A drone's autopilot must be kept from the shake of its rotors, which turn 65 times a second in hover. It sits on this tray, and the tray sits on four hollow rubber balls at (±31, ±24) mm from its centre. Each ball has a 6 mm neck, grooved for 2 mm sheet, with an 8.5 mm lip above. Its stiffness is 0.54 N/mm upright and 0.09 N/mm sideways.

The autopilot's case is 50 × 82 mm underneath, weighs 38 g, and is held by double-sided tape; plugs and the balls' share add about 6 g. Posts stand round the tray, so stay within 63 mm of the centre. 40 a year.

For once some mass helps: the heavier the load on the balls, the lower it rings. In 2 mm 7075-T6, which fits the balls' grooves, the tray weighs about 20 g and brings the total to 64 g. Four balls of 0.54 N/mm then ring at √(2,160 / 0.064) / 2π = 29 Hz upright, and at 12 Hz sideways. Both are well below the rotors' 65 Hz.

The tray is a 74 × 70 mm rectangle with 6 mm corners, routed from sheet and anodised. Its corners stay within 49 mm of the centre. The width leaves 3 mm of metal outside each 6 mm hole, and the balls' lips pass the case with almost 2 mm to spare.

A 36 × 44 mm window opens the middle. It leaves 13 mm strips across both ends and 7 mm along each side under the case, which is where the tape holds. The case overhangs each end by 6 mm.

The model, in OpenSCAD:

```openscad
// Autopilot tray.

$fn = 96;

eps = 0.01;

plate_t = 2;
outline_r = 6;
dampers = four(31, 24);
damper_neck = 6;
pilot_tray = [74, 70];
tray_window = [36, 44];

function four(x, y) = [[x, y], [-x, y], [-x, -y], [x, -y]];

module rounded_rectangle(size, r) {
    offset(r = r)
        square([size[0] - 2 * r, size[1] - 2 * r], center = true);
}

module tray() {
    difference() {
        linear_extrude(height = plate_t)
            difference() {
                rounded_rectangle(pilot_tray, outline_r);
                rounded_rectangle(tray_window, outline_r);
            }
        for (p = dampers)
            translate([p[0], p[1], -eps])
                cylinder(h = plate_t + 2 * eps, d = damper_neck);
    }
}

tray();
```
